- Job: the face of a small camera aircraft. It lets the nose lamps shine forward in a pattern that pupils recognise, and masks the nose from 37 mm above the canopy's rim to 37 mm below it.
- Datum: the canopy's flat nose, at rim height on the centre line.
- Canopy (ABS): the frame stands on the flat nose and is glued to it. Two lips, 1.5 mm proud, locate it from inside; they run from 3 to 20 mm above the rim, with outer faces 17.9 mm (bottom) to 18.6 mm (top) from the centre.
- Lamp window in the nose: about 31 mm wide, from the rim to 29 mm above it.
- A clear polycarbonate pane, 1.2 mm thick, lies behind the face and must become one piece with the frame. Its raised fields fill the frame's windows with 0.1 mm of play all round, and stand 0.3 mm proud of the face.
- A strap 20 x 1.2 mm comes up from below to the pane, its middle 8.6 mm ahead of the nose. It is glued to the pane and holds the canopy down, so its pull passes through the frame.
- A lead 4 mm thick runs up behind the strap, its middle 2.5 mm ahead of the nose and 8 mm to the left of the centre.
- Outdoors, dry; knocks in handling.
- 1,500 a year.

The pane is polycarbonate and has to become one piece with the frame, so the frame is polycarbonate too and the two are welded. It is injection moulded, opening straight ahead, with 1° of draft on its sides.

The frame is a shallow shell with 1.5 mm walls, about 79 mm tall and 41 mm wide. That covers the masked height and leaves about 0.3 mm between its side walls and the canopy's lips. The face is bowed, and stands 12.5 mm ahead of the nose at the chin, which makes room for the strap; towards the top it falls back to about 3 mm.

Three windows leave an X of bars, each roughly 3 mm wide, so the lamps draw a sign and not just a bright patch. The middle window joins left and right through the centre of the X. Seen from straight ahead, the lamps light only the stretch from the rim to 29 mm above it: the upper arms stand out against them as a dark V, and the lower arms, all below the rim, have no light behind them and do not show.

At the chin a notch 21 to 22 mm wide lets in the 20 mm strap and the lead behind it. It ends 9.4 mm ahead of the nose, just past the strap's front face, so the front of the chin stays whole.

The part in FreeCAD (millimetres):

```python
"""Visor frame. x points ahead and z up from the canopy's rim; the canopy's flat nose lies at x = 55.5."""

import math
import FreeCAD as App
import Part
from FreeCAD import Vector

SHELL = 1.5
NOSE_X = 55.5
VISOR_SIDE = [(0, -39.5, 1), (18.3, -33, 1), (20.7, 26.5, 2), (13.7, 39.3, 2)]
VISOR_CURVE = [(-44, 68), (-25, 68), (-7, 67.5), (10, 66), (26, 63.3), (36, 60.3), (43, 57)]  # height, x
VISOR_CROWN = 3.5
PANES = [[(3.5, 9.7), (17.2, 27), (12, 37)], [(4.9, -1.2), (13.4, -24), (16.4, 21), (4.7, 6.3)], [(0, -33.3), (11.3, -28.8), (3.2, -4.8)]]
STRAP_W = 20
STRAP_X = 64.1


def both_sides(half):
    """The corners of an outline that is symmetric about its second axis."""
    return list(half) + [(-p[0], *p[1:]) for p in reversed(half) if p[0]]


def outline(x, corners, radius=0, grow=0):
    """A polygon across x; a corner's third number is its own radius. Only convex outlines can grow."""
    points = [Vector(x, p[0], p[1]) for p in corners]
    bends = []
    for i, p in enumerate(corners):
        corner = points[i]
        u = (points[i - 1] - corner).normalize()
        v = (points[(i + 1) % len(points)] - corner).normalize()
        inward = (u + v).normalize()
        half = u.getAngle(v) / 2
        corner = corner - inward * (grow / math.sin(half))
        r = p[2] if len(p) > 2 else radius
        if r:
            r += grow
            reach = r / math.tan(half)
            bends.append((corner + u * reach, corner + inward * (r / math.sin(half) - r), corner + v * reach))
        else:
            bends.append((corner,))
    edges = []
    for i, bend in enumerate(bends):
        if len(bend) == 3:
            edges.append(Part.Arc(*bend).toShape())
        edges.append(Part.LineSegment(bend[-1], bends[(i + 1) % len(bends)][0]).toShape())
    return Part.Wire(edges)


def visor_face(back):
    """All that lies behind the visor's bowed face, set back."""
    sections = []
    for z, x in VISOR_CURVE:
        start = Vector(x - back - VISOR_CROWN, -23, z)
        end = Vector(x - back - VISOR_CROWN, 23, z)
        bow = Part.Arc(start, Vector(x - back, 0, z), end).toShape()
        sides = Part.makePolygon([end, Vector(45, 23, z), Vector(45, -23, z), start])
        sections.append(Part.Wire([bow] + sides.Edges))
    return Part.makeLoft(sections, True, False, False, 8)


def visor_body(wall, back):
    corners = both_sides(VISOR_SIDE)
    if wall:
        corners = [p[:2] for p in corners]
    base = outline(NOSE_X, corners, grow=-wall)
    tip = outline(NOSE_X + 15, corners, grow=-wall - 15 * math.tan(math.radians(1)))
    return Part.makeLoft([base, tip], True, True).common(visor_face(back))


def strap_notch():
    """Lets the strap in at the visor's chin."""
    corners = [(NOSE_X, -STRAP_W / 2 - 1), (STRAP_X + 0.8, -STRAP_W / 2 - 0.4), (STRAP_X + 0.8, STRAP_W / 2 + 0.4), (NOSE_X, STRAP_W / 2 + 1)]
    points = [Vector(x, y, -41) for x, y in corners]
    return Part.Face(Part.makePolygon(points + points[:1])).extrude(Vector(0, 0, 9))


frame = visor_body(0, 0)
frame = frame.cut(visor_body(SHELL, SHELL))
for pane in PANES:
    frame = frame.cut(Part.Face(outline(NOSE_X, both_sides(pane), 0.6)).extrude(Vector(15, 0, 0)))
frame = frame.cut(strap_notch())

result = frame
Part.show(result)
```
